The navigation head of our driverless truck, about 13 kg, stands on a post. Its underside is 1525 mm above the post's foot flange. All sizes are from the centre of the foot.

The head's cables come down inside, through an opening of 160 × 70 mm in the flange.

On the front hangs an operating console: M6 screws at ±70 mm across, at heights 190 and 470, and two 25 mm cable bushes at ±25 mm, height 240.

On the left: a hand-control stalk with a 14 mm cable hole at height 98, 18 mm behind the centre, and three M6 screws round it, two 12 mm ahead of the centre at heights 88 and 128 and one 28 mm behind it at 128; higher up, at 518, a holder with two M6 screws 28 mm apart, centred 10 mm ahead of the centre.

A brace from the mast is bolted to a boss, which is welded on the right at height 1395, 5 mm ahead of the centre. It pulls along the truck with up to 2 kN when the laden mast leans. Indoors, 200 a year.

Cables inside and brackets outside suggest a closed tube with flat walls. I take a standard rectangular one in S355, 200 × 100 × 6, sawn to 1525 mm and drilled. It can be welded to flange and head without further shaping.

The 200 mm side lies across the truck, which gives the console a wide seat and holds the head stiffly sideways. Along the truck the tube is weaker, and that is the way the brace pulls. At the foot the moment is 2 kN × 1.395 m = 2.8 kN m, on a section modulus of 115 cm³: 24 MPa. The two bush holes cost about an eighth of the stiffness at their height, and a fifth of the section modulus. The moment is smaller there, 2.3 kN m, so the stress is about the same, 25 MPa.

Inside, 188 × 88 mm is free for the cables.

The 6 mm wall holds M6 threads directly, so no nuts are needed inside a tube that nobody can reach into. Holes go through the front and left walls only. The right wall stays whole.

The model, in FreeCAD:

```python
"""Column."""

import FreeCAD as App
import Part
from FreeCAD import Vector

PLATE = 20
BRIDGE_Z = 1010
COLUMN, COLUMN_Y, COLUMN_WALL, TOWER_FLANGE = (200, 100), 450, 6, 12
COLUMN_Z = BRIDGE_Z + PLATE + TOWER_FLANGE
HEAD_Z = 2567
CONSOLE_Z = 1372
CONSOLE_BOLTS, CONSOLE_WAYS = [(x, z) for x in (-70, 70) for z in (-140, 140)], [(-25, -90), (25, -90)]
STALK_AT = (468, 1140)
STALK_SCREWS = [(-30, -10), (-30, 30), (10, 30)]
HOLDER_AT = (440, 1595)
HOLDER_SCREWS = (-14, 14)
SMALL_WAY = 14
CONSOLE_WAY = 25


def about(centre, points):
    return [(centre[0] + u, centre[1] + v) for u, v in points]


def block(x0, x1, y0, y1, z0, z1, radius):
    box = Part.makeBox(x1 - x0, y1 - y0, z1 - z0, Vector(x0, y0, z0))
    return box.makeFillet(radius, [e for e in box.Edges if e.BoundBox.ZLength > 1])


def rods(d, length, starts, direction):
    return [Part.makeCylinder(d / 2, length, start, direction) for start in starts]


(w, d), h, wall = [v / 2 for v in COLUMN], HEAD_Z - COLUMN_Z, COLUMN_WALL
column = block(-w, w, -d, d, 0, h, 2 * wall)
column = column.cut(block(wall - w, w - wall, wall - d, d - wall, 0, h, wall))

console = (0, CONSOLE_Z - COLUMN_Z)
front = Vector(0, -1, 0)
holes = rods(6, 2 * d, [Vector(x, 0, z) for x, z in about(console, CONSOLE_BOLTS)], front)
holes += rods(CONSOLE_WAY, 2 * d, [Vector(x, 0, z) for x, z in about(console, CONSOLE_WAYS)], front)

stalk, holder = (STALK_AT[0] - COLUMN_Y, STALK_AT[1] - COLUMN_Z), (HOLDER_AT[0] - COLUMN_Y, HOLDER_AT[1] - 35 - COLUMN_Z)
side = Vector(-1, 0, 0)
screws = about(stalk, STALK_SCREWS) + about(holder, [(u, 0) for u in HOLDER_SCREWS])
holes += rods(SMALL_WAY, 2 * w, [Vector(0, *stalk)], side)
holes += rods(6, 2 * w, [Vector(0, y, z) for y, z in screws], side)

for hole in holes:
    column = column.cut(hole)

result = column.removeSplitter()
Part.show(result)
```
